- Splash guard on a drone's arm, where the tube enters the motor pod.
- Datum: tube axis, at the inboard end face of the pod's clamp.
- Tube: 50 mm outside, smooth carbon.
- The lamp housing above is open below. Its rim is 35 mm above the axis, and its opening is 65 mm wide and runs 6.5 mm inboard of the clamp.
- Cover that opening from below, without touching the rim.
- No load but rotor wash and vibration; it must stay put.
- Sun, rain and wash water.
- 1,200 a year.

A plain ring does the job, and a soft one needs no fastener. It is cut from EPDM tube, which stands sun and water, so there is no mould to pay for. Plain extruded tube of this size can be 1 to 2 mm out, enough to lose the grip or touch the rim. Order tube that is cured on a mandrel and ground outside, with both diameters within ±0.4 mm: that leaves at least 0.8 mm of grip, and 0.2 mm under the rim.

The 48.8 mm bore is stretched by 1.2 mm over the tube, about 2.5 %, and that grip holds the ring against the clamp's face. It is 68 mm outside and grows to nearly 69 mm when stretched, so it is wider than the 65 mm opening and still passes about 0.6 mm below the lamp housing's rim. The gap widens toward the sides, so the ring sheds splashes but doesn't seal. Its 14 mm length covers the 6.5 mm gap and runs 7.5 mm past it, but the ring must be pushed right up to the clamp: if it stops short, a slot stays open beside the clamp, however long the ring is.

CAD program (build123d, mm):

```python
"""Tube collar. Origin on the tube's axis at the clamp's face; z runs inboard along the tube."""

from build123d import *

TUBE_D = 50
RUBBER_GRIP = 1.2
COLLAR_D, COLLAR_LENGTH = 68, 14
UP = (Align.CENTER, Align.CENTER, Align.MIN)
DOWN = (Align.CENTER, Align.CENTER, Align.MAX)
MIDDLE = [(0, 0)]


def level(z):
    return Plane.XY.offset(z)


def drill(d, depth, spots=MIDDLE, on=Plane.XY):
    """Holes from the plane down into the piece in hand."""
    with Locations(on), Locations(*spots):
        Cylinder(d / 2, depth, align=DOWN, mode=Mode.SUBTRACT)


def stud(d, height, spots=MIDDLE, on=Plane.XY):
    with Locations(on), Locations(*spots):
        Cylinder(d / 2, height, align=UP)


outside = COLLAR_D
bore = TUBE_D - RUBBER_GRIP
length = COLLAR_LENGTH

with BuildPart() as ring:
    stud(outside, length)
    drill(bore, length, on=level(length))

result = ring.part
```
